This part closes the lower rear end of a robot's cabinet, lets warm air through a grille and takes the front of the tail's side skins. Positions are from the centreline and the ground: the cabinet's side skins have inner faces at ±298 mm, run from 350 to 520 mm high, and have 2 mm top flanges reaching in to ±255 mm; a frame tube in front has M5 threads at 0 and ±190 mm, 499.5 mm high. The grille, 360 × 130 mm and centred at 419 mm, is screwed on at ±172 mm, 366 and 472 mm high, and the tail takes M4 screws at ±229 mm, 400 and 470 mm high; expect mud and stones, and 50 a year.

Everything that meets this part lies in one plane, so it stays a flat plate and needs no bends. It is laser-cut from 2 mm 5052 and powder-coated. The frame tube stiffens its upper edge.

The plate is 595.6 mm wide, which leaves 0.2 mm at each side skin. It is 170 mm high, to line up with them. Shallow notches at the upper corners let their top flanges lie flush.

The air opening is 324 × 106 mm, so the grille overlaps it by 18 mm at the sides and 12 mm above and below. That rim has room for four 5.4 mm holes with clinch nuts, and the grille comes off from one side. Three 5.5 mm holes take the tube's screws and four 5 mm holes those of the tail.

The model, in build123d:

```python
"""Apron."""

from build123d import *

SKIN = 2
HALF = 300
CAB_LENGTH = 655
SKIRT_Z = 350
BELT_Z = 520
SILL = 45
TAIL_HALF = 245
GRILLE_HALF = 180
GRILLE_Z0 = 354
GRILLE_Z1 = 484
PLAY = 0.2
TUBE = 25
DECK = 6
DECK_Z = BELT_Z - SKIN
FRAME_Z = DECK_Z - DECK
X, Y, Z = Vector(1, 0, 0), Vector(0, 1, 0), Vector(0, 0, 1)
SIDES = (1, -1)
CLINCH_HOLE = 5.4
ON_BASE = (Align.CENTER, Align.CENTER, Align.MIN)
CUT = Mode.SUBTRACT


def at(x, y, z, way=Z):
    """A place whose z points along way: the seat of a screw's head, a nut or a bush."""
    return Plane((x, y, z), Y if abs(way.X) > 0.9 else X, way).location


HOME = Location()
APRON_X = (-190, 0, 190)
APRON_SCREWS = [at(x, CAB_LENGTH, FRAME_Z - TUBE / 2, Y) for x in APRON_X]
GRILLE_SCREWS = [at(s * (GRILLE_HALF - 8), CAB_LENGTH - 2 * SKIN, z, -Y) for s in SIDES for z in (GRILLE_Z0 + 12, GRILLE_Z1 - 12)]
TAIL_FRONT_SCREWS = [at(s * (TAIL_HALF - 16), CAB_LENGTH - SKIN, z, -Y) for s in SIDES for z in (400, 470)]


def block(x0, x1, y0, y1, z0, z1, mode=Mode.ADD):
    with Locations(((x0 + x1) / 2, (y0 + y1) / 2, (z0 + z1) / 2)):
        Box(abs(x1 - x0), abs(y1 - y0), abs(z1 - z0), mode=mode)


def rounds(d, z0, z1, places=(HOME,), mode=Mode.ADD):
    """A cylinder from z0 to z1 along each place's axis."""
    with Locations(*places), Locations((0, 0, min(z0, z1))):
        Cylinder(d / 2, abs(z1 - z0), align=ON_BASE, mode=mode)


def holes(d, places, depth=20, top=0):
    rounds(d, top, top - depth, places, CUT)


def outline(plane, points):
    """A closed sketch through (u, v) or (u, v, corner radius)."""
    with BuildSketch(plane, mode=Mode.PRIVATE) as sketch:
        corners = [p[:2] for p in points]
        turning = sum(a[0] * b[1] - a[1] * b[0] for a, b in zip(corners, corners[1:] + corners[:1]))
        Polygon(*(corners if turning > 0 else corners[::-1]), align=None)
        for u, v, radius in (p for p in points if len(p) == 3):
            fillet(sketch.vertices().sort_by_distance((u, v, 0))[0], radius)
    return sketch.sketch


def oblong(plane, u0, u1, v0, v1, radius):
    return outline(plane, [(u0, v0, radius), (u1, v0, radius), (u1, v1, radius), (u0, v1, radius)])


def across(y):
    """The plane at y with u = x and v = z; extruding from it goes forward."""
    return Plane.XZ.offset(-y)


SILL_NOTCH = [(HALF - SILL - 0.5, BELT_Z), (HALF - SILL - 0.5, DECK_Z), (HALF - 2 * SKIN, DECK_Z), (HALF - SKIN, DECK_Z - SKIN), (HALF - SKIN, BELT_Z)]

with BuildPart() as apron:
    block(SKIN + PLAY - HALF, HALF - SKIN - PLAY, CAB_LENGTH - SKIN, CAB_LENGTH, SKIRT_Z, BELT_Z)
    for s in SIDES:
        extrude(outline(across(CAB_LENGTH), [(s * x, z) for x, z in SILL_NOTCH]), SKIN, mode=CUT)
    extrude(oblong(across(CAB_LENGTH), 18 - GRILLE_HALF, GRILLE_HALF - 18, GRILLE_Z0 + 12, GRILLE_Z1 - 12, 5), SKIN, mode=CUT)
    holes(5.5, APRON_SCREWS)
    holes(CLINCH_HOLE, GRILLE_SCREWS)
    holes(5, TAIL_FRONT_SCREWS)

result = apron.part
```
